Design the structural forearm of a welding robot, 400 a year, for spatter and dust. The origin is the elbow axis at mid-width; x runs to the wrist, z up. The elbow reducer sits at y −64, with a 124 mm spigot and sixteen M6 on 135 mm; its motor sits at y +5, with a 70 mm pilot and four M6 on 90 mm. An oil space lies between them. The wrist drive line is at z 120. At x 432 it needs a 64 mm bore and twelve M3 on 74 mm; at x −45, a 37 mm bearing. A motor plate, 156 mm wide from z 18 to 182, closes the rear at x −78, where two belts need side access. Customer loads totalling 12 kg bolt on top at x −52, 165 and 394. The wrist weighs 6 kg at x 620, the payload 5 kg at x 855. Stop blocks at radius 95 limit the elbow from −15° to 158°.

The piece joins a round tube, a crosswise gearbox housing and a wide motor end, so I cast it in one. Sand casting suits 400 a year, and A356 in T6 keeps it light. It is cast on its side round one long core, which leaves through both ends.

The tube is about 115 mm across near the elbow and 106 mm at the wrist, with 7 mm walls. Just ahead of the elbow the loads bend it with 110 N m. With a section modulus of 60,000 mm³ that is under 2 MPa, so stiffness and sound casting set the wall.

A separate wall closes the elbow's oil space from the shafts. A 12 mm rib across the rear opening holds the bearing. A 56 by 36 mm window in the side reaches the belts. Three pads on top carry two M6 threads each, a gusset joins tube and elbow, and cast lugs back the stop blocks. Seats and joint faces are milled.

CAD program (CadQuery, mm):

```python
"""Forearm."""

import math
import cadquery as cq

ELBOW_RISE = 120
A3_LIMITS = (-15, 158)
PITCH = {3: 0.5, 4: 0.7, 5: 0.8, 6: 1}
DRILL_POINT = 140
LEAD_IN = 0.5  # chamfer on seats, spigots and shaft ends
DOWEL_TIGHT = 0.02
BEARING_TIGHT = 0.011
CLOCK_PIN = (3, 8)  # clocks each flange joint of the wrist, half in either piece
ARM_GAUGE = 8
DRAFT = 1.5
SLOPE = math.tan(math.radians(DRAFT))


def top(z, x=0, y=0):
    return cq.Plane((x, y, z), (1, 0, 0), (0, 0, 1))


def near(y, x=0, z=0):
    return cq.Plane((x, y, z), (1, 0, 0), (0, -1, 0))


def far(y, x=0, z=0):
    return cq.Plane((x, y, z), (1, 0, 0), (0, 1, 0))


def front(x, y=0, z=0):
    return cq.Plane((x, y, z), (0, 1, 0), (1, 0, 0))


def rear(x, y=0, z=0):
    return cq.Plane((x, y, z), (0, -1, 0), (-1, 0, 0))


def polar(r, angle):
    return r * math.cos(math.radians(angle)), r * math.sin(math.radians(angle))


def bolt_circle(d, count, start=0):
    return [polar(d / 2, start + k * 360 / count) for k in range(count)]


def corners(u, v):
    return [(u, v), (-u, v), (-u, -v), (u, -v)]


def both_sides(*spots):
    return [(side * u, v) for u, v in spots for side in (1, -1)]


CENTRE = [(0, 0)]


def outline(points, at=top(0)):
    """A polygon; a third number rounds its corner."""
    turning = sum(a[0] * b[1] - b[0] * a[1] for a, b in zip(points, [*points[1:], points[0]]))
    ring = [cq.Vector(p[0], p[1], 0) for p in (points if turning > 0 else points[::-1])]
    face = cq.Face.makeFromWires(cq.Wire.makePolygon(ring, close=True))
    for p in points:
        if len(p) > 2:
            spot = cq.Vector(p[0], p[1], 0)
            corner = min(face.Vertices(), key=lambda v: (v.Center() - spot).Length)
            face = face.fillet2D(p[2], [corner])
    return face.moved(at.location)


def slab(u0, u1, v0, v1, r=0):
    spots = [(u0, v0), (u1, v0), (u1, v1), (u0, v1)]
    return [(u, v, r) for u, v in spots] if r else spots


def spin(points, at):
    """Revolves a closed outline of (radius, height) or (radius, height, corner radius) about the plane's normal."""
    half = cq.Plane(at.origin, at.xDir, at.yDir * -1)
    return cq.Workplane(obj=cq.Solid.revolve(outline(points, half), 360, at.origin, at.origin + at.zDir))


def drafted(points, at, height, draft=DRAFT):
    """Extrudes an outline along the plane's normal; it narrows with a positive draft."""
    base = outline(points).outerWire()
    inset = abs(height) * math.tan(math.radians(draft))
    end = base.offset2D(-inset, "intersection")[0].moved(cq.Location((0, 0, height)))
    return cq.Workplane(obj=cq.Solid.makeLoft([base, end], True).moved(at.location))


def beyond(at):
    """All that lies in front of a plane."""
    return cq.Workplane(at).rect(2000, 2000).extrude(1000)


def hole(at, spots, wall):
    tool = spin([(0, 0), *wall], top(0)).val()
    return [tool.moved(at.location * cq.Location((u, v, 0))) for u, v in spots]


def pocket(at, d, depth):
    return hole(at, CENTRE, [(d / 2, 0), (d / 2, -depth), (0, -depth)])


def seat(at, d, depth):
    r = d / 2
    return hole(at, CENTRE, [(r + LEAD_IN, 0), (r, -LEAD_IN), (r, -depth), (0, -depth)])


def drill(at, spots, d, depth):
    tip = d / 2 / math.tan(math.radians(DRILL_POINT / 2))
    return hole(at, spots, [(d / 2, 0), (d / 2, -depth), (0, -depth - tip)])


def finished(at, spots, d, depth, pilot, deep):
    """A tapped or reamed hole, with the deeper drill that goes before it."""
    tip = pilot / 2 / math.tan(math.radians(DRILL_POINT / 2))
    return hole(at, spots, [(d / 2, 0), (d / 2, -depth), (pilot / 2, -depth), (pilot / 2, -deep), (0, -deep - tip)])


def tap(at, spots, d, depth, pitch=None):
    pitch = pitch or PITCH[d]
    return finished(at, spots, d, depth, round(d - pitch + 0.001, 1), depth + 2 * pitch)


def ream(at, spots, d, depth):
    return finished(at, spots, d, depth, round(d - 0.2, 1), depth + 0.55)


def sink(part, *groups):
    """Cuts groups of holes in a part."""
    return part.cut(cq.Workplane().newObject([tool for group in groups for tool in group]))


def eased(rows, x):
    """The row at x, on curves that pass through the given rows and never overshoot them."""
    rates = [[(v - u) / (b[0] - a[0]) for u, v in zip(a, b)] for a, b in zip(rows, rows[1:])]
    slopes = [rates[0], *([2 * p * q / (p + q) if p * q > 0 else 0 for p, q in zip(a, b)] for a, b in zip(rates, rates[1:])), rates[-1]]
    k = max(i for i in range(len(rows) - 1) if i == 0 or rows[i][0] <= x)
    h = rows[k + 1][0] - rows[k][0]
    t = (x - rows[k][0]) / h
    return [(1 + 2 * t) * (1 - t) ** 2 * a + t * (1 - t) ** 2 * h * p + t * t * (3 - 2 * t) * b + t * t * (t - 1) * h * q
            for a, b, p, q in zip(rows[k], rows[k + 1], slopes[k], slopes[k + 1])][1:]


def parted_section(x, half, z=0):
    """A smooth section across x from its half, (y, z) from top to bottom; both halves lean away from the parting at y = 0."""
    edges = []
    for side in (1, -1):
        points = [cq.Vector(x, side * u, z + v) for u, v in half]
        ways = [
            cq.Vector(0, side, -2 * SLOPE) * (points[1] - points[0]).Length,
            cq.Vector(0, -side, -2 * SLOPE) * (points[-1] - points[-2]).Length,
        ]
        edges.append(cq.Edge.makeSpline(points, tangents=ways, parameters=list(range(len(points))), scale=False))
    return cq.Wire.assembleEdges(edges)


BUFFER_THICK, BUFFER_LENGTH, BUFFER_R = 20, 28, 95  # r: from the axis to its middle
BUFFER_SCREW = 6
OVERRUN = 1
DOG_HALF = 12
LUG_TIP = -105
A3_DOG = 153
A3_STOPS = [(A3_DOG + limit + way * OVERRUN, way) for limit, way in zip(A3_LIMITS, (-1, 1))]  # the dog's angle as it meets the buffer, and its way
LUG_BACK = [(107, 17), (42, 21), (60, 0)]  # the lug's back as (radius, thickness)


def lug_plane(angle, way):
    """The tip of a lug: u runs along the face that the buffer bears on."""
    c, s = polar(1, angle)
    v = way * (DOG_HALF + BUFFER_LENGTH)
    return cq.Plane((-v * s, LUG_TIP, v * c), (c, 0, s), (0, -1, 0))


def lug(angle, way):
    points = [(LUG_BACK[0][0], 0), *[(u, way * v) for u, v in LUG_BACK]]
    return drafted(points, lug_plane(angle, way), LUG_TIP, -DRAFT)


def lug_tap(angle, way):
    tip = lug_plane(angle, way)
    origin = tip.toWorldCoords((BUFFER_R, -way * SLOPE * BUFFER_THICK / 2, -BUFFER_THICK / 2))
    return tap(cq.Plane(origin, tip.xDir, tip.yDir * -way + tip.zDir * SLOPE), CENTRE, BUFFER_SCREW, 12.5)


JOINT_FACE = -100
HUB_FACE = JOINT_FACE - 1
SEAM_FRONT = -78
SEAM = (78, 69, 18, 182)  # half width above and below the waist, bottom, top
WAIST = 90
TUBE_END = 432
NECK_R = 53
FOREARM_ROWS = [(SEAM_FRONT, 58, 1, 1), (-50, 58, 0.95, 0.72), (-15, 58, 0.76, 0.3), (40, 58, 0.42, 0.14), (110, 57.5, 0.1, 0.04), (200, 56.5, 0, 0), (TUBE_END, NECK_R, 0, 0)]  # x, radius, share of the seam's shape above and below
BELLY_ANGLE = 70
FOREARM_WALL = 7
ELBOW_BARREL_R, A3_MOTOR_FACE = 78, 5
PADS = [(-52, 193), (165, 184), (394, 182)]  # x and top of the pads for extra loads
PAD_SIZE = (34, 44)
ELBOW_LUG_FACE, A3_GAUGE = -70, (-7, -89)
EAR_LENGTH, EAR_HALF, EAR_STUMP = 18, 5, ELBOW_RISE - NECK_R - 1  # a flat under the wrist end, where a clamping ear is milled off
BELT_PORT, BELT_COVER, BELT_WINDOW = far(80, -42, 100), (27, 38), (56, 36)  # the rear belts are put on, seen and tried through it
BELT_WINDOW_DEPTH = 40


def seam_outline(upper, lower, bottom, crown, at):
    side = [(lower, bottom + lower * SLOPE, 16), (upper, max(WAIST, bottom + 30), 60), (upper, crown - upper * SLOPE, 28)]
    return outline([(0, bottom, 300), *side, (0, crown, 300), *[(-u, v, r) for u, v, r in side[::-1]]], at)


def seam_rays(count=24):
    """Angle and distance from the A4 line to the seam, from top to bottom."""
    rim = seam_outline(*SEAM, top(0, 0, -ELBOW_RISE))
    rays = []
    for k in range(count + 1):
        angle = 90 - k * 180 / count
        ray = cq.Edge.makeLine(cq.Vector(0, 0, 0), cq.Vector(*polar(200, angle), 0))
        rays.append((angle, rim.intersect(ray).Edges()[0].Length()))
    return rays


SEAM_RAYS = seam_rays()


def forearm_section(x, wall=0):
    r, above, below = eased(FOREARM_ROWS, x)
    half = []
    for angle, reach in SEAM_RAYS:
        down = math.sin(math.pi / 2 * min(1, max(0, -angle / BELLY_ANGLE))) ** 2
        half.append(polar(r + (reach - r) * (above + (below - above) * down) - wall, angle))
    return parted_section(x, half, ELBOW_RISE)


def forearm_loft(wall=0, count=18):
    sections = [forearm_section(SEAM_FRONT + (TUBE_END - SEAM_FRONT) * k / (count - 1), wall) for k in range(count)]
    return cq.Workplane(obj=cq.Solid.makeLoft(sections))


MOTOR_PILOT, MOTOR_CIRCLE, MOTOR_SCREW = 70, 90, 6
GEAR_BODY, GEAR_FLANGE, GEAR_SEAT, GEAR_TAIL, GEAR_CIRCLE, GEAR_SCREW = 124, 145, 40, 56, 135, 6
CASE_SCREWS = 16
INPUT_SEAL = 47
A4_BODY = 64
SEAL_DEPTH, CORED_HOLE, OIL_PLUG = 18, 38, 10
HUB_RECESS = 3
OUTPUT_FACE = HUB_FACE - HUB_RECESS
A3_SUMP = 16
SIDE_MOTOR = (33, 58.8)  # y and z of the A4 motor; the A5 motor is its mirror image
RIB_FACE, RIB_THICK = -45, 12  # carries the outer shaft's bearing
RIB_BEARING = (37, 7)
RIB_SEAT_DEPTH = RIB_BEARING[1] + 0.5  # the shaft sets this bearing's depth
PLATE_PIN = 5
NECK_CLOCK = (47, 0)

# skin
gusset = drafted([(20, -70), (72, -66, 60), (232, 100), (20, 100)], near(1), 35, 4).faces("<Y").edges().fillet(8)
forearm = (
    forearm_loft()
    .union(gusset)
    .edges(cq.selectors.BoxSelector((15, -40, 45), (225, 0.9, 90)))
    .fillet(8)
    .union(spin([(0, -A3_MOTOR_FACE - 3), (ELBOW_BARREL_R + 2, -A3_MOTOR_FACE - 3), (ELBOW_BARREL_R + 2.5, 0), (ELBOW_BARREL_R, -JOINT_FACE), (0, -JOINT_FACE)], near(0)))
)
for x, height in PADS:
    side_view = slab(x - PAD_SIZE[0] / 2, x + PAD_SIZE[0] / 2, 160, height + 3)
    pad = drafted(side_view, near(0), PAD_SIZE[1] / 2).union(drafted(side_view, near(0), -PAD_SIZE[1] / 2))
    forearm = forearm.union(pad.cut(beyond(top(height))))

gauge_lug = drafted(slab(-20, 6, -100, -60, 4), near(0), -ELBOW_LUG_FACE)
ear = cq.Workplane("XY", origin=(TUBE_END - EAR_LENGTH / 2, 0, EAR_STUMP)).box(EAR_LENGTH, 2 * EAR_HALF, 4, centered=(True, True, False))
u, v = BELT_COVER[0] + 2, BELT_COVER[1] + 2
belt_pad = drafted(slab(-u, u, -v, v, 8), BELT_PORT, -60, -DRAFT)
forearm = forearm.union(gauge_lug).union(ear).union(belt_pad).cut(beyond(rear(SEAM_FRONT)))

for angle, way in A3_STOPS:
    forearm = forearm.union(lug(angle, way))

# the oil chamber as cast, about the joint's axis; heights run toward the link arm
chamber_seat = -OUTPUT_FACE - GEAR_SEAT + 3
gear_room = spin(
    [
        (0, A3_SUMP),
        (GEAR_BODY / 2 - 5, A3_SUMP, 4),
        (GEAR_BODY / 2 - 3.5, chamber_seat),
        (GEAR_FLANGE / 2 - 3.5, chamber_seat, 3),
        (GEAR_FLANGE / 2 - 2, 7 - JOINT_FACE),
        (0, 7 - JOINT_FACE),
    ],
    near(0),
)

# room inside the tube
oil_wall = spin([(0, -70), (60, -70), (61, 0), (66, 12), (66, 40), (80, 48), (80, 100), (0, 100)], near(0))  # wall round the elbow's oil chamber
mouth = cq.Solid.extrudeLinear(outline([(-56, 38, 16), (56, 38, 16), (59, 161, 20), (-59, 161, 20)], front(SEAM_FRONT - 1)), cq.Vector(19, 0, 0))
rib = cq.Workplane(front(RIB_FACE - 2, 0, 100)).rect(54, 200).extrude(RIB_THICK + 2)
neck = cq.Workplane(front(TUBE_END - 21, 0, ELBOW_RISE)).circle((A4_BODY - 6) / 2).extrude(22)
forearm_room = (
    forearm_loft(FOREARM_WALL)
    .cut(beyond(rear(SEAM_FRONT + 16)))
    .cut(beyond(front(TUBE_END - 20)))
    .cut(oil_wall)
    .union(cq.Workplane(obj=mouth))
    .cut(rib)
    .union(neck)
)

belt_window = cq.Workplane(BELT_PORT).slot2D(*BELT_WINDOW, 90).extrude(-BELT_WINDOW_DEPTH)
forearm = forearm.cut(gear_room).cut(forearm_room).cut(belt_window)

# elbow
gear_seat = near(OUTPUT_FACE + GEAR_SEAT)
motor_face = far(A3_MOTOR_FACE)
forearm = sink(
    forearm,
    pocket(near(LUG_TIP), 2 * ELBOW_BARREL_R + 4, JOINT_FACE - LUG_TIP),  # the barrel is faced between the lugs, clear of the link arm's hub
    pocket(near(JOINT_FACE), GEAR_FLANGE + 2, OUTPUT_FACE + GEAR_SEAT - JOINT_FACE),
    seat(gear_seat, GEAR_BODY, GEAR_TAIL - GEAR_SEAT + 2),
    tap(gear_seat, bolt_circle(GEAR_CIRCLE, CASE_SCREWS, 180 / CASE_SCREWS), GEAR_SCREW, 2 * GEAR_SCREW + 2),
    pocket(far(A3_MOTOR_FACE + 55), 108, 55),
    # pilot bore, seal seat and threads for the motor
    seat(motor_face, MOTOR_PILOT, 4),
    seat(far(A3_MOTOR_FACE - 4), INPUT_SEAL, SEAL_DEPTH - 4),
    tap(motor_face, bolt_circle(MOTOR_CIRCLE, 4, 45), MOTOR_SCREW, 2 * MOTOR_SCREW + 2),
    pocket(far(A3_MOTOR_FACE - SEAL_DEPTH), CORED_HOLE, A3_MOTOR_FACE + A3_SUMP - SEAL_DEPTH + 1),
    tap(motor_face, [(-48, 0), (0, 48)], OIL_PLUG, A3_MOTOR_FACE + A3_SUMP + 2, 1),
    *[lug_tap(angle, way) for angle, way in A3_STOPS],
    ream(near(ELBOW_LUG_FACE), [A3_GAUGE], ARM_GAUGE, 1 - ELBOW_LUG_FACE),
    drill(far(A3_MOTOR_FACE + 3), [polar(69, a) for a in (-22.5, 22.5, 67.5, 112.5, 157.5, 180)], 6.6, 77),  # for the milling fixture's screws; the reducer's flange covers them
)

# rib, rear plate, wrist end, pads and belt cover
wrist_face = front(TUBE_END, 0, ELBOW_RISE)
forearm = sink(
    forearm,
    pocket(rear(RIB_FACE - 2, 0, ELBOW_RISE), 50, 2),
    seat(rear(RIB_FACE, 0, ELBOW_RISE), RIB_BEARING[0] - BEARING_TIGHT, RIB_SEAT_DEPTH),
    pocket(rear(RIB_FACE + RIB_SEAT_DEPTH, 0, ELBOW_RISE), 33, RIB_THICK - RIB_SEAT_DEPTH + 1),
    *[pocket(rear(RIB_FACE - depth, way * SIDE_MOTOR[0], SIDE_MOTOR[1]), d, depth) for way, d, depth in ((1, 35, 17), (-1, 17, 4))],  # room for the A4 motor's pulley and the A5 motor's shaft
    tap(rear(SEAM_FRONT), [*both_sides((66, 100), (40, 169)), (0, 27)], 5, 11),
    ream(rear(SEAM_FRONT), both_sides((67, 135)), PLATE_PIN - DOWEL_TIGHT, 8),
    seat(wrist_face, A4_BODY, 24),
    tap(wrist_face, bolt_circle(74, 12, 15), 3, 12),
    ream(wrist_face, [NECK_CLOCK], CLOCK_PIN[0] - DOWEL_TIGHT, CLOCK_PIN[1] / 2 + 0.5),
    *[tap(top(height, x), [(0, 12), (0, -12)], 6, 9) for x, height in PADS],
    tap(BELT_PORT, corners(21, 32), 4, 9),
)

result = forearm
```
